- One of 24 leaves that show the hours in a flip clock. Half a figure is printed on each side.
- They hang between two drum faces 25.9 mm apart, in 1.5 mm holes at least 1.5 mm deep.
- Pivots lie on a 12.5 mm radius, 15 degrees apart. The drum turns once a day.
- The front flap leans on a fixed finger 15.5 mm ahead of the axle, whose tip is 15 mm above the axle. It must slip off as its pivot sinks to the axle's height, and then fall forward by its own weight.
- Waiting flaps lean on the root of the one behind.
- Figures 20 mm high across the pair.
- 1.2 million a year.

Nothing pushes this flap, so it has to lean forward when the finger lets go. That settles its thickness. The pivots are 3.26 mm apart, and with the front pivot at axle height the line to the next one leans back 7.5 degrees. The thickness tips the flap forward by asin(t/3.26). Below about 0.43 mm it would lean back and stay up. At 0.8 mm it leans forward by about 7 degrees.

The flap is 15 mm long. Tilted 10 degrees, it reaches 14.8 mm above its pivot, so it leaves the finger just before the pivot is level with the axle. The width of 25.5 mm leaves 0.2 mm at each side.

I use printed PVC sheet, blanked in a matched punch and die, because the ears are only 0.8 mm wide. They reach 1.4 mm into the holes, and their 1.13 mm diagonal turns freely there. The outer corners are rounded to 1 mm.

The model, in FreeCAD:

```python
"""Hour flap."""

import FreeCAD as App
import Part
from FreeCAD import Vector

MINUTES = 60
HOURS = 24
FLAP_T, EAR_W = ({MINUTES: m, HOURS: h} for m, h in ((0.3, 0.8), (0.6, 0.8)))
FLAP_W = 25.5
FLAP_L = 15
EAR_L = 1.6

count = HOURS

piece = Part.makeBox(
    FLAP_W,
    FLAP_L + EAR_W[count] / 2,
    FLAP_T[count],
    Vector(-FLAP_W / 2, -EAR_W[count] / 2, -FLAP_T[count] / 2),
)
corners = [
    e
    for e in piece.Edges
    if all(v.Y > FLAP_L - 1e-6 for v in e.Vertexes)
    and abs(e.Vertexes[0].X - e.Vertexes[1].X) < 1e-6
]
piece = piece.makeFillet(1, corners)

ears = Part.makeBox(
    FLAP_W + 2 * EAR_L,
    EAR_W[count],
    FLAP_T[count],
    Vector(-FLAP_W / 2 - EAR_L, -EAR_W[count] / 2, -FLAP_T[count] / 2),
)

result = piece.fuse(ears).removeSplitter()
Part.show(result)
```
